Each side of a robot's wrist has a belt drive in a shallow pocket. This cover closes it.

- The pocket's flat rim has a pear-shaped outline: a 95 mm radius at the bending axis, and an 80 mm radius 180 mm behind it, joined by tangents. The rim is 13 mm wide at its narrowest and 16 mm at its widest.
- Eleven M5 threads lie about 6.5 mm inside the rim's outline, placed alike on both sides of the line through the two centres.
- Pulleys and belt stand up to 14.3 mm above the rim. They reach 34 mm from either centre and must run free.
- The wrist works close to a welding arc, among spatter and dust, and may brush against parts. Every gram here loads the whole arm.
- Screw heads should not project.
- Quantity: 20 a year, two per robot.

Low weight and a rounded pear shape point to cast aluminium. Folded sheet can't follow the outline, and milling from plate would turn most of it into chips. At 20 a year a sand pattern is enough, and A356 fills thin walls well.

The cover is 20 mm high with a 4 mm top wall. That leaves 16 mm inside, 1.7 mm above the pulleys. Its top edge is rounded off so that it slides past whatever it touches. The outer side leans in slightly and the inner side more, so pattern and sand part cleanly.

The side is 13 mm wide, like the housing's rim at its narrowest, which makes room for the screws. Their heads sit in 10 mm pockets milled down to 8 mm above the joint. Only these seats and the joint face are milled. The outline and holes are symmetrical about the long axis, so one pattern serves both sides.

The part in CadQuery (millimetres):

```python
"""Wrist cover."""

import math
import cadquery as cq

CLEAR = {3: 3.4, 4: 4.5, 5: 5.5, 6: 6.6, 8: 9, 10: 11, 12: 13.5, 16: 17.5, 20: 22, 24: 25}


def polar(radius, angle):
    return radius * math.cos(math.radians(angle)), radius * math.sin(math.radians(angle))


def grid(xs, ys):
    return [(x, y) for x in xs for y in ys]


def both(size):
    return -size, size


CROSS_X, CHEEK_R, CHEEK_TAIL_R, CHEEK_RIM = -180, 95, 80, 13
COVER_H = 20
COVER_WALL = 4
COVER_SEAT = 8
COVER_SCREWS = ([polar(CHEEK_R - CHEEK_RIM / 2, a) for a in (-90, -54, -18, 18, 54, 90)] + grid([CROSS_X / 2], both(81))
                + [(CROSS_X + x, y) for x, y in (polar(CHEEK_TAIL_R - CHEEK_RIM / 2, a) for a in (110, 180, 250))])


def pear(r0, r1, x1, z):
    """Two circles, at 0 and at x1, joined by their tangents."""
    sine = (r0 - r1) / x1
    cosine, out = math.sqrt(1 - sine ** 2), math.copysign(1, x1)
    a, b = [[(x + r * sine, side * r * cosine) for side in both(1)] for x, r in ((0, r0), (x1, r1))]
    return (
        cq.Workplane("XY", origin=(0, 0, z))
        .moveTo(*a[0])
        .threePointArc((-out * r0, 0), a[1])
        .lineTo(*b[1])
        .threePointArc((x1 + out * r1, 0), b[0])
        .close()
        .val()
    )


STOCK = 4                                       # the most that the joint face's cutter allows for; the casting has 3 there


def cover_shape(rows):
    """rows: a height, and how far inside the rim's outline it lies there."""
    outlines = [pear(CHEEK_R - less, CHEEK_TAIL_R - less, CROSS_X, z) for z, less in rows]
    return cq.Workplane(obj=cq.Solid.makeLoft(outlines, True))


def cover_skin():
    return cover_shape([(-3, 0), (13, 0.4), (17, 5.5), (19, 11), (COVER_H, 20)])


def cover_core():
    return cover_shape([(-20, CHEEK_RIM + 1), (-3, CHEEK_RIM), (COVER_H - COVER_WALL - 3, CHEEK_RIM + 1), (COVER_H - COVER_WALL, CHEEK_RIM + 5)])


def make_wrist_cover():
    joint_face = cq.Workplane("XY").center(CROSS_X / 2 + 8, 0).rect(380, 210).extrude(-(STOCK + 1))
    screws = cq.Workplane("XY").pushPoints(COVER_SCREWS).circle(CLEAR[5] / 2).extrude(COVER_SEAT + 2)
    screw_seats = (
        cq.Workplane("XY", origin=(0, 0, COVER_SEAT))
        .pushPoints(COVER_SCREWS)
        .circle(10 / 2)
        .extrude(COVER_H - COVER_SEAT)
    )
    return cover_skin().cut(cover_core()).cut(joint_face).cut(screws).cut(screw_seats)


result = make_wrist_cover()
```
